This part closes the mechanism's pocket in a bar clamp and carries half the load of its cross pins. Datum: x forward from the fixed pad's face, y up from the bar's axis, z from the bar's middle plane.

- Pins ending at z = 11: 8 mm at (-71, 43), 8 mm at (-103, 28), 4 mm at (-98.3, -26).
- Share of load, forward: 1,400 N at the first or 1,250 N at the second.
- Housing: a recessed rim, z = 10.5 to 13, round a pocket about 103 × 95 mm. The pocket's front wall stands at x = -34 up to y = 22, then slopes to (-74, 58).
- Four springs, 9 mm across, run 14 mm forward from (-101.5, 19), (-101, -16.2), (-128.8, 16.2) and (-127.7, -16.2) and must not wander sideways.
- Beside the three pins, in their order, the trigger's legs reach out to z = 6.5, the brake plates' heads to 4.5 and the release lever to 6.5. The release's light spring, 4.5 mm across, runs 8 mm forward from (-94.3, -31.7).
- The drive plates rest at x = -79, y = -12. The trigger's steel legs end their stroke at about (-83, -32).
- It must come off for service, with nothing showing on its outer face.
- Quantity: 50,000 a year.

The pins push the cover forward, and a thin rim alone would take that load on its edge. A step on the inside therefore reaches 2.5 mm into the pocket and follows its front wall with 0.05 mm of play. It passes the load to the wall over a long line.

The material is PA6-GF30, for stiffness at the pin bosses. These are blind, 20 mm across at the trigger pivot and 16 mm at the fulcrum, so the cover also shuts the pins in. Rails cradle the springs, and small ribs stop the drive plates and the trigger.

Everything inside stands along one pull direction, so the mould needs no slides. The wall is 3.5 mm at the panel and 4.2 mm at the raised band.

Four bosses reach the middle plane and take 3.5 mm thread-forming screws from the housing's side. The outer face stays clear.

The part in CadQuery (millimetres):

```python
"""Cover."""

from math import acos, atan2, cos, degrees, hypot, radians, tan
import cadquery as cq

DRAFT, CORE_DRAFT = 1, 0.6
PLAY = 0.2
BAR_H = 22
HALF = 13
ROOM = 10.5
BOX_FRONT = -30.5
COVER = [(-135.6, 19.4, 3), (-139.9, -30.2, 3), (-130.3, -38, 3), (-40, -38, 3), (-32.5, -28.8, 3), (-32.5, 22.6, 3), (-74.2, 60.5, 4)]
PANEL, PANEL_TOP = 14, 30.5
BAND, BAND_Y = 14.7, (-22, 13)
RAMP_X, RAMP_L, RAMPS, RAMP_DEPTH = -121, 12, 4, 1.2  # ramps and square lands take turns
RAMP_ROWS = [[(-125, -34), (-49, -34), (-42, -27), (-42, -24), (-125, -24)], [(-125, 15.5), (-42, 15.5), (-42, 18.5), (-49, 25.5), (-125, 25.5)]]
LABEL_AT, LABEL, MARK_DEPTH = (-77, -5), (58, 26), 0.3
LINE_ROWS, LINE_PITCH = [(-121, -5, 24), (-41, 0, 10)], 5
POCKET = [(-134, 18.5, 2), (-136.6, -12, 2), (-136.6, -30.5, 2), (-129.5, -36.7, 2), (-40.7, -36.7, 2), (-34, -28.3, 2), (-34, 21.9, 8), (-74.4, 58.5, 3)]
STEP, STEP_H, STEP_PLAY = [(-37, 0, 1), (BOX_FRONT, 0), (BOX_FRONT, 63), (-74.4, 63), (-74.4, 54.4, 1), (-37, 20.5, 5)], 2.5, 0.05
PIVOT, LEAN, STROKE = (-71, 43), 8, 19  # the stroke ends before the trigger meets the grip
TRIGGER_AT = cq.Location((*PIVOT, 0), (0, 0, 1), LEAN)
CORE_T = 2
CORE_GAP = 9
CORE_BEND_R = 3
CORE_PLAY = 0.3
CORE_REAR, CORE_FRONT, CORE_WEB_TOP, CORE_FOOT = 2.5, 17.5, -60, -164
CORE_FLAT = CORE_FRONT - CORE_T - CORE_BEND_R
CORE_LEG = [(CORE_FLAT, CORE_FOOT), (CORE_FLAT, CORE_WEB_TOP), (CORE_FLAT, -14, 30), (6.5, 8, 8), (-7, 8, 8), (-10.8, -15, 12), (CORE_REAR, -57, 30), (CORE_REAR, CORE_FOOT, 2)]
PIVOT_D, FULCRUM_D, RELEASE_PIN_D, PIN_L, PIN_END_PLAY = 8, 8, 4, 22, 0.4  # dowels, ISO 8734 and ISO 2338, shut in by the cover
PIVOT_BOSS_D, FULCRUM_BOSS_D, RELEASE_BOSS_D = 20, 16, 12
PLATE_T = 4
SLOT_H = 22.15
COCK = degrees(acos(BAR_H / hypot(SLOT_H, PLATE_T)) - atan2(PLATE_T, SLOT_H))  # tilt at which a slot bites the bar
DRIVE_HEAD, BRAKE_HEAD = 7, 4.5  # half widths
FULCRUM, NOSE_Y = (-103, 28), 29
DRIVE_STOP_Y, PARK = -12, 0.7  # a stop parks the drive pair partly cocked, so that it bites early in the stroke
SPRING_D = 9
SPRING_L = 14
DRIVE_SPRING_Y, BRAKE_SPRING_Y = (19, -16.2), (16.2, -16.2)
RELEASE_AT = (-98.3, -26)
RELEASE_HALF = 6.5
LIGHT_AT = (-94.3, -31.7)
LIGHT_D = 4.5
RAIL_L, RAIL_Y, RAIL_REACH = 7, 3.5, 3  # two rails on each flank cradle a spring
FULCRUM_RIB = (-97, -75, 26, 30)
CAGE_X = -90.6
SCREWS = [(-44, 18.5), (-89.5, 42.8), (-38.5, -18), (-127, -29.5)]
SCREW_L = 13
SCREW_SEAT = -2.5
PILOT_D = 2.9
COVER_BOSS_D = 7.6


def outline(corners):
    """A polygon through corners (x, y), rounded where they are (x, y, radius)."""
    points = [cq.Vector(c[0], c[1], 0) for c in corners]
    face = cq.Face.makeFromWires(cq.Wire.makePolygon(points, close=True))
    for corner, point in zip(corners, points):
        if len(corner) == 3:
            vertex = min(face.Vertices(), key=lambda v: (v.Center() - point).Length)
            face = face.fillet2D(corner[2], [vertex])
    return face


def drafted(face, z0, z1, angle=DRAFT):
    """A prism of the face from z0 to z1, toward which it narrows by the draft."""
    prism = cq.Solid.extrudeLinear(face, cq.Vector(0, 0, abs(z1 - z0)), angle)
    if z1 < z0:
        prism = prism.mirror("XY")
    return cq.Workplane(obj=prism.moved(cq.Location((0, 0, z0))))


def drafted_disc(at, d, z0, z1, angle=DRAFT):
    """A round pin from z0 to z1, toward which it narrows by the draft."""
    height = abs(z1 - z0)
    tip = d / 2 - height * tan(radians(angle))
    return cq.Workplane(obj=cq.Solid.makeCone(d / 2, tip, height, cq.Vector(*at, z0), cq.Vector(0, 0, z1 - z0)))


def grown(face, by):
    return cq.Face.makeFromWires(face.outerWire().offset2D(by, "intersection")[0])


def strip(x0, x1, y0, y1, r=0.6):
    return outline([(x0, y0, r), (x1, y0, r), (x1, y1, r), (x0, y1, r)])


def stroke_stop(rear, foot, top):
    """A rib whose front lies along the trigger core at the end of the stroke."""
    swing = radians(STROKE - LEAN)
    front = [(PIVOT[0] + CORE_REAR / cos(swing) - (PIVOT[1] - y) * tan(swing), y, 0.6) for y in (foot, top)]
    return outline([(rear, foot, 0.3), *front, (rear, top, 0.3)])


def plate_x(pair, y, depth=0):
    """Where a pair of plates lies at this height, so many plates behind its front."""
    x, at, tilt = pair
    return x + (at - y) * tan(radians(tilt)) - depth * PLATE_T / cos(radians(tilt))


DRIVE = (outline(CORE_LEG).moved(TRIGGER_AT).BoundingBox().xmin, NOSE_Y, PARK)
BRAKE = (FULCRUM[0] - FULCRUM_D / 2 / cos(radians(COCK)), FULCRUM[1], COCK)
SPRING_SEATS = [(plate_x(pair, y + SPRING_D / 2, 2) - SPRING_L, y) for pair, heights in ((DRIVE, DRIVE_SPRING_Y), (BRAKE, BRAKE_SPRING_Y)) for y in heights]


def side_panel(face, z0):
    """A flank of the box: gable, raised panel with two rows of ramps, and band with label field."""
    ramps = cq.Workplane("XZ")
    for k in range(RAMPS):
        x = RAMP_X + 2 * k * RAMP_L
        ramps = ramps.polyline([(x, PANEL), (x + RAMP_L, PANEL - RAMP_DEPTH), (x + RAMP_L, PANEL)]).close()
    ramps = ramps.extrude(50, both=True)
    rows = cq.Workplane("XY")
    for row in RAMP_ROWS:
        rows = rows.polyline(row).close()
    ramps = ramps.intersect(rows.extrude(BAND))

    low, high = BAND_Y
    above = (
        cq.Workplane("YZ")
        .polyline([(-50, PANEL), (low - 0.7, PANEL), (low, BAND), (high, BAND), (high + 0.7, PANEL), (PANEL_TOP - 1, PANEL), (PANEL_TOP, HALF),
                   (70, HALF), (70, 20), (-50, 20)])
        .close()
        .extrude(-150)
    )
    label = cq.Workplane("XY", origin=(*LABEL_AT, BAND)).rect(*LABEL).extrude(-MARK_DEPTH).edges("|Z").fillet(1)
    panel = drafted(face, z0, BAND).cut(above).cut(ramps).cut(label)
    for x, y, length in LINE_ROWS:
        lines = cq.Workplane("XY", origin=(x, y, BAND)).rarray(1, LINE_PITCH, 1, 3).rect(length, 1).extrude(-MARK_DEPTH)
        panel = panel.cut(lines)
    return panel


def add_fittings(body):
    """Spring cradles, pin bosses and the drive plates' stop on the inside of the flank."""
    root, legs, stop = ROOM + 0.5, CORE_GAP / 2 + CORE_T + CORE_PLAY, plate_x(DRIVE, DRIVE_STOP_Y - 2)
    within = grown(outline(POCKET), -0.5)  # the cover's bosses keep clear of the housing's wall
    for x, y in SPRING_SEATS:
        room = cq.Workplane("YZ", origin=(x - 1, y, 0)).circle(SPRING_D / 2 + 0.3).extrude(SPRING_L)
        for rail in (y - RAIL_Y, y + RAIL_Y):
            body = body.union(drafted(strip(x + 0.5, x + RAIL_L, rail - 1, rail + 1), root, RAIL_REACH).cut(room))
    body = body.union(drafted(strip(*FULCRUM_RIB), root, DRIVE_HEAD + 0.6))
    for at, pin, boss, reach in ((PIVOT, PIVOT_D, PIVOT_BOSS_D, legs), (FULCRUM, FULCRUM_D, FULCRUM_BOSS_D, BRAKE_HEAD + 0.5),
                                 (RELEASE_AT, RELEASE_PIN_D, RELEASE_BOSS_D, RELEASE_HALF + PLAY)):
        body = body.union(drafted_disc(at, boss, root, reach).intersect(drafted(within, root, reach)))
        body = body.cut(cq.Workplane("XY", origin=(*at, 0)).circle((pin + PLAY) / 2).extrude(PIN_L / 2 + PIN_END_PLAY))
    return body.union(drafted(strip(stop, stop + 2.5, DRIVE_STOP_Y - 2, DRIVE_STOP_Y + 2), root, legs + 0.3))


cover = add_fittings(side_panel(grown(outline(COVER), -0.15), ROOM))
step = drafted(outline(STEP), ROOM + 0.5, ROOM - STEP_H)
cover = cover.union(step.intersect(drafted(grown(outline(POCKET), -STEP_PLAY), ROOM + 0.5, ROOM - STEP_H)))
cover = cover.union(drafted(stroke_stop(CAGE_X + 1, LIGHT_AT[1] - 2, LIGHT_AT[1] + 2), ROOM + 0.5, LIGHT_D / 2 + 0.3, CORE_DRAFT))
for at in SCREWS:
    cover = cover.union(drafted_disc(at, COVER_BOSS_D, ROOM + 0.5, 0))
for at in SCREWS:
    cover = cover.cut(drafted_disc(at, PILOT_D, 0, SCREW_SEAT + SCREW_L + 0.7, CORE_DRAFT))

result = cover
```
